Two upright posts carry the height-adjustable waist frame of a gait trainer. Heights are from the post's foot.

- A sleeve, 26.15 × 51.55 mm inside with the long side fore and aft, slides on it. The sleeve's lower end stands at 578 mm at the lowest setting and 703 mm at the highest.
- A 10 mm pin from the rear holds the frame at 627.9 mm and at five more steps of 25 mm.
- An M6 stop screw from the front sits at 717.9 mm at the lowest setting. It travels from 1 mm below that to 126 mm above.
- A 38.1 mm round boss crosses the sleeve at 862.9 mm at the lowest setting.
- A gas spring stands inside on a 12.7 mm cross tube at 629.5 mm and pushes with 230 N.
- Loads: 1,200 N down through the pin; 110 N m fore and aft at the foot.
- 300 a year.

A stock box tube of 25.4 × 50.8 × 2.1 mm leaves 0.75 mm of total play in the sleeve, both across and fore and aft, and room inside for the gas spring. S235 is enough: the pin bears on its hole with 1,200 / (10 × 2.1) = 57 MPa, and the foot bends at about 30 MPa.

The tube is 853 mm long, so 150 mm stays in the sleeve at the highest setting. That length would foul the round boss at the lowest one, so the top is coped to 42 mm diameter, which clears the boss by 2 mm.

Six 10.5 mm holes in the rear wall take the pin. A slot of 7 × 133.1 mm in the front wall gives the stop screw its 127 mm of travel. The spring's cross tube passes through 13 mm holes, countersunk to 16 mm so that its welds can be dressed flush and the sleeve slides over them.

The part in CadQuery (millimetres):

```python
"""Post."""

import cadquery as cq

STOUT = 6.35
HEAVY = 7.94
TUBE_R = 4  # corner of the box tubes
CRUSH_D = 12.7
CRUSH_HOLE = 13
CRUSH_BEVEL_D = 16
TUBE_W, TUBE_H, TUBE_WALL = 25.4, 50.8, 2.1
RAIL_Z = 20
RAIL_TOP = RAIL_Z + TUBE_H
POST_Z, POST_LENGTH = RAIL_TOP + STOUT, 853
POST_COPE_D = 42  # its top clears the hip boss
INDEX_D, INDEX_PITCH, OVERRUN = 10.5, 25, 1  # the stops lie past the end holes
FRAME_SETTINGS = [INDEX_PITCH * k for k in range(6)]
FRAME_RANGE = FRAME_SETTINGS[0] - OVERRUN, FRAME_SETTINGS[-1] + OVERRUN
STOP_SLOT, POST_SLOT_LENGTH = 7, FRAME_RANGE[1] - FRAME_RANGE[0] + 6.1  # for an M6 stop screw
HEIGHT_PIN_Z, HEIGHT_BOLT_Z = 705, 795
POST_INDEX = [HEIGHT_PIN_Z - POST_Z + setting for setting in FRAME_SETTINGS]
POST_SLOT_Z = HEIGHT_BOLT_Z - POST_Z + sum(FRAME_RANGE) / 2
HIP_Z = 940
HIP_BOSS_D = 38.1
GAS_FITTED = 190
SADDLE_FLOOR = 10
GAS_TOP = HIP_Z - HIP_BOSS_D / 2 - SADDLE_FLOOR
SHOE_Z = GAS_TOP - GAS_FITTED - HEAVY
SEAT_Z = SHOE_Z - CRUSH_D / 2


def rounded_bar(w, h, length, r):
    return cq.Workplane("XY").rect(w, h).extrude(length).edges("|Z").fillet(r)


def box_section(w, h, wall, length, r=TUBE_R):
    return rounded_bar(w, h, length, r).cut(rounded_bar(w - 2 * wall, h - 2 * wall, length, r - wall))


def crush_holes(body, z):
    """Through both walls of a tube, countersunk for the weld at each."""
    for plane, x in (("YZ", TUBE_W / 2), ("ZY", -TUBE_W / 2)):
        body = (
            body.copyWorkplane(cq.Workplane(plane, origin=(x, 0, z)))
            .pushPoints([(0, 0)])
            .cskHole(CRUSH_HOLE, CRUSH_BEVEL_D, 90, depth=TUBE_W / 2)
        )
    return body


post = box_section(TUBE_W, TUBE_H, TUBE_WALL, POST_LENGTH)
post = crush_holes(post, SEAT_Z - POST_Z)
post = (
    post.copyWorkplane(cq.Workplane("XZ", origin=(0, TUBE_H / 2, 0)))
    .pushPoints([(0, z) for z in POST_INDEX])
    .circle(INDEX_D / 2)
    .cutBlind(2 * TUBE_WALL)
    .copyWorkplane(cq.Workplane("XZ", origin=(0, -TUBE_H / 2, 0)))
    .pushPoints([(0, POST_SLOT_Z)])
    .slot2D(POST_SLOT_LENGTH, STOP_SLOT, 90)
    .cutBlind(-2 * TUBE_WALL)
    .copyWorkplane(cq.Workplane("YZ"))
    .pushPoints([(0, HIP_Z - POST_Z)])
    .circle(POST_COPE_D / 2)
    .cutThruAll()
)

result = post
```
